The head of a delivery robot, a plastic lid with a touch display, needs a support on the tower's side frames. Use the head's own plane, tilted 8.5 degrees, with its origin on the tower's axis.

The display's back lies 9.5 mm above the plane, with M4 holes on a 75 mm square centred 81 mm to the rear; its sockets lie beside that square. The lid's four screw bosses end at the same height, at 116 mm to each side and 32 forward, and 113 to each side and 118 to the rear. The frames' outer faces are 146.9 mm from the middle. Their M4 screws lie 2 and 24 mm to the rear, 53 and 56 mm below the plane.

Loudspeaker boxes take the space from 125 to 159 mm to each side, 3 to 93 to the rear, down to the plane itself. A round microphone board of 42 mm radius is centred 68 forward. A hand leans on the display with 50 N. Yearly: 2,000.

Display and lid bosses share one height, so a single flat plate can carry both. Two legs go down outside the frames, which lets the finished head drop on from above and be screwed from the sides. It is one piece of 3 mm DC01, cut by laser and bent.

The loudspeakers stand where straight legs would go. The plate is therefore only 242 mm wide beside them, and each leg starts from a 36 mm strip in front and turns back below them to its two screws. A cut-out 120 mm wide clears the microphones, and two windows of 40 by 84 mm let the display's plugs through.

The strips are the weak place, because a hand on the display twists them. With 50 N in the middle of the display each takes 25 × 113 = 2,800 N mm, and in 1.9 mm sheet, like the frames', that would be 3 × 2,800 / (36 × 1.9²) = 65 MPa in shear. This steel yields at about 80, so the middle would be near the limit, and the display's rear edge over it. There each strip takes 25 × 178 = 4,450 N mm, or 103 MPa in the thin sheet, which would fail by over a quarter. The plate is therefore 3 mm thick, which brings this down to 3 × 4,450 / (36 × 3²) = 41 MPa, about half the limit. The side screws are M4 × 10 for it, 2 mm longer than the thin sheet would take.

The model, in OpenSCAD:

```openscad
// Head plate. In the lid's frame: it carries display and lid, and its legs go down outside the frames.

$fn = 96;
eps = 0.01;

WALL = 3;
FAR = 1200;  // reach of cutting bodies
SIDES = [1, -1];
LID_Z = 900;  // the plane of the lid's seam
LID_SLOPE = 8.5;
BEZEL_H = 38.5;
SCREEN_Y = 81;
THIN = 1.9;  // the frames' sheet
HEAD_T = 3;  // this plate's sheet: in THIN, a hand on the display's rear edge would make the strips yield
CLEAR_M4 = 4.5;
SQUEEZED = 2 / 3;  // what is left of a foam's thickness
FRAME_X = 145;
ROOF_Z = 862;
FLANGE_HOLE = 14;
HEAD_SCREW_YS = [10, 32];
DISPLAY_H = 24;
GASKET_T = 3;
HEAD_Z = BEZEL_H - WALL - GASKET_T * SQUEEZED - DISPLAY_H;  // top of the head plate, over the lid's seam
VESA = 75;
HEAD_BOSSES = mirrored([[116, -32], [113, 118]]);
DISPLAY_SCREWS = corners(VESA, VESA, 0, SCREEN_Y);

x = FRAME_X + THIN + HEAD_T / 2;
z = HEAD_Z - HEAD_T / 2;
front = -50;
waist = -14;
back = 30;
low = -66;

// Each point, and its twin at -x.
function mirrored(points) = [for (side = SIDES, p = points) [side * p[0], p[1]]];

function corners(w, h, x = 0, y = 0) = [for (i = SIDES, j = SIDES) [x + i * w / 2, y + j * h / 2]];

// A point's y, z in the lid's frame.
function in_lid(y, z) = [
    y * cos(LID_SLOPE) + (z - LID_Z) * sin(LID_SLOPE),
    (z - LID_Z) * cos(LID_SLOPE) - y * sin(LID_SLOPE)
];

module rounded_rectangle(w, h, r) {
    offset(r = r) square([w - 2 * r, h - 2 * r], center = true);
}

// Upright outline with its two upper corners rounded.
module arch(half, bottom, top, r) {
    hull() {
        for (side = SIDES) translate([side * (half - r), top - r]) circle(r);
        translate([-half, bottom]) square([2 * half, 1]);
    }
}

// Sheet bent down at both sides, from front to back.
module folded() {
    translate([0, back, 0]) rotate([90, 0, 0]) linear_extrude(back - front)
        difference() {
            arch(x + HEAD_T / 2, low, z + HEAD_T / 2, 2 * HEAD_T);
            arch(x - HEAD_T / 2, low - 1, z - HEAD_T / 2, HEAD_T);
        }
}

// Cutter across the whole width; its children read y, z.
module pierced_x() {
    rotate([90, 0, 90]) linear_extrude(FAR, center = true) children();
}

difference() {
    union() {
        difference() {
            folded();
            pierced_x() translate([waist + 50, low + 72]) rounded_rectangle(100, 100, 6);
        }
        translate([0, 52, HEAD_Z - HEAD_T]) linear_extrude(HEAD_T) rounded_rectangle(242, 160, 8);
    }

    translate([0, 0, z - HEAD_T]) linear_extrude(HEAD_Z - z + HEAD_T + eps) {
        translate([0, front - 2]) rounded_rectangle(120, 80, 10);
        for (p = mirrored([[72, SCREEN_Y - 4]])) translate(p) rounded_rectangle(40, 84, 6);
        for (p = HEAD_BOSSES) translate(p) circle(d = 3.9);
        for (p = DISPLAY_SCREWS) translate(p) circle(d = CLEAR_M4);
    }

    pierced_x()
        for (y = HEAD_SCREW_YS) translate(in_lid(y, ROOF_Z - FLANGE_HOLE)) circle(d = CLEAR_M4);
}
```
